Central pinion of a one-stage planetary drive in a wearable hip actuator. The ring gear is fixed and has 78 teeth; the stage must give 9.67 to 1. Three planets of 34 teeth, module 0.5, 20 degrees, run at a centre distance of 11 mm.

Heights are from the actuator's inner face. The planets' teeth span z = 15.8 to 25.8. A ball bearing 3 x 7 x 3 supports the inner end from z = 12.5 to 15.5, and the pinion must slip into it at assembly. The rotor's aluminium hub drives the outer end: its foot is at z = 26.6, a magnet sits at z = 32.5, and its neck is only 8 mm outside.

Torque is 0.8 N m lasting and 2.4 N m for seconds, in either direction, in grease. Yearly need: 6,000.

The ratio fixes the teeth: 78 / (9.67 - 1) = 9. So few teeth would be undercut, and the centre distance of 11 is 0.25 more than standard. A profile shift of 0.45 module answers both.

The root is then 3.7 mm across, and 2.4 N m twists it at 16T/πd³ = 240 MPa. Each mesh carries about 350 N, so the flanks decide the steel: case-hardening 16MnCr5, turned, hobbed, hardened and ground.

All torque enters at the hub end, and the slim pinion winds up along its face. The teeth therefore grow thinner toward the hub by 0.013 mm, on a parabola, to spread the load.

The same teeth run on as the drive into the hub, so there is no separate key. Their tips are ground from 5.8 to 5.5 mm, which centres the press fit, leaves the hub some wall and makes a shoulder at z = 26.6. The inner end is a plain 2.99 mm journal with a chamfer, a slip fit in its bearing.

CAD program (FreeCAD, mm):

```python
"""Sun gear. Its teeth run on as a spline. Their ground tips are pressed into the rotor hub, up to a shoulder, and centre it.
The relief evens out the load along the face: the flanks see about 1250 MPa at the rated torque, and 2150 at the peak."""

import math
import FreeCAD as App
import Part
from FreeCAD import Vector

BALL_PRESS = 0.01
LEAD_IN = 0.3  # chamfer at both ends
SUN_BEARING = (3, 7, 3)
MODULE = 0.5
SUN_TEETH = 9
SUN_SHIFT = 0.45
BACKLASH = 0.04
SUN_RELIEF = 0.013  # the sun's teeth grow thinner toward the hub by this much, on a parabola, as it winds up under load
CARRIER_TOP = 15.5
GEAR_Z = 15.8
GEAR_W = 10
TOOTH_LEAD = 0.4
PLATE_Z = 26.1
PLATE_LIP = 0.5
SUN_TIP = 5.8
SUN_SPLINE = 5.5
SUN_TOP = 32.2


def polar(r, angle):
    return Vector(r * math.cos(math.radians(angle)), r * math.sin(math.radians(angle)), 0)


def revolved(points):
    """A section (radius, height) turned about z."""
    outline = [Vector(r, 0, z) for r, z in points]
    face = Part.Face(Part.makePolygon(outline + outline[:1]))
    return face.revolve(Vector(0, 0, 0), Vector(0, 0, 1), 360)


SUN_JOURNAL = SUN_BEARING[0] - BALL_PRESS  # it slips into its bearing


def tooth_points(teeth, root, tip, shift=0.0, thinner=BACKLASH):
    """One 20 degree involute tooth about +x: the points of its leading flank from root to tip."""
    pitch, alpha = MODULE * teeth / 2, math.radians(20)
    base, involute = pitch * math.cos(alpha), lambda a: math.tan(a) - a
    half = (MODULE * (math.pi / 2 + 2 * shift * math.tan(alpha)) - thinner) / (2 * pitch) + involute(alpha)
    start = max(root, base)
    radii = [start + (tip - start) * k / 4 for k in range(5)]
    flank = [(r, math.degrees(half - involute(math.acos(min(base / r, 1))))) for r in radii]
    return ([(root, flank[0][1])] if root < base else []) + flank


def gear_outline(teeth, root, tip, shift=0.0, thinner=BACKLASH):
    flank = tooth_points(teeth, root, tip, shift, thinner)
    edges = []
    for a in (k * 360 / teeth for k in range(teeth)):
        rise, fall = [polar(r, a - half) for r, half in flank], [polar(r, a + half) for r, half in flank[::-1]]
        if len(rise) > 5:
            edges.append(Part.LineSegment(rise[0], rise[1]).toShape())
        edges.append(Part.Arc(*rise[-5::2]).toShape())
        edges.append(Part.Arc(rise[-1], polar(tip, a), fall[0]).toShape())
        edges.append(Part.Arc(*fall[:5:2]).toShape())
        if len(fall) > 5:
            edges.append(Part.LineSegment(fall[4], fall[5]).toShape())
        edges.append(Part.Arc(fall[-1], polar(root, a + 180 / teeth), polar(root, a + 360 / teeth - flank[0][1])).toShape())
    return Part.Wire(edges)


SUN_ROOT = MODULE * (SUN_TEETH / 2 - 1.25 + SUN_SHIFT)
SUN_FOOT = CARRIER_TOP - SUN_BEARING[2]
HUB_FOOT = PLATE_Z + PLATE_LIP
SUN_LEAD = [(GEAR_Z + t * GEAR_W, BACKLASH + SUN_RELIEF * t * t) for t in (0, 0.5, 1)]  # how much thinner the teeth are along the face


def sun_blank():
    """The points of the sun's turned and ground outline."""
    r, tip, spline = SUN_JOURNAL / 2, SUN_TIP / 2, SUN_SPLINE / 2
    return [(0, SUN_FOOT), (r - LEAD_IN, SUN_FOOT), (r, SUN_FOOT + LEAD_IN), (r, GEAR_Z), (tip - TOOTH_LEAD, GEAR_Z), (tip, GEAR_Z + TOOTH_LEAD), (tip, HUB_FOOT),
            (spline, HUB_FOOT), (spline, SUN_TOP - LEAD_IN), (spline - LEAD_IN, SUN_TOP), (0, SUN_TOP)]


sections = [gear_outline(SUN_TEETH, SUN_ROOT, SUN_TIP / 2 + 0.02, SUN_SHIFT, thinner).translated(Vector(0, 0, z))
            for z, thinner in ((SUN_FOOT, BACKLASH), *SUN_LEAD[1:], (SUN_TOP, SUN_LEAD[-1][1]))]
teeth = Part.makeLoft(sections, True, True)

# the seam of the blank lies in a gap between two teeth
blank = revolved(sun_blank()).rotated(Vector(0, 0, 0), Vector(0, 0, 1), 180 / SUN_TEETH)

result = teeth.common(blank)
Part.show(result)
```
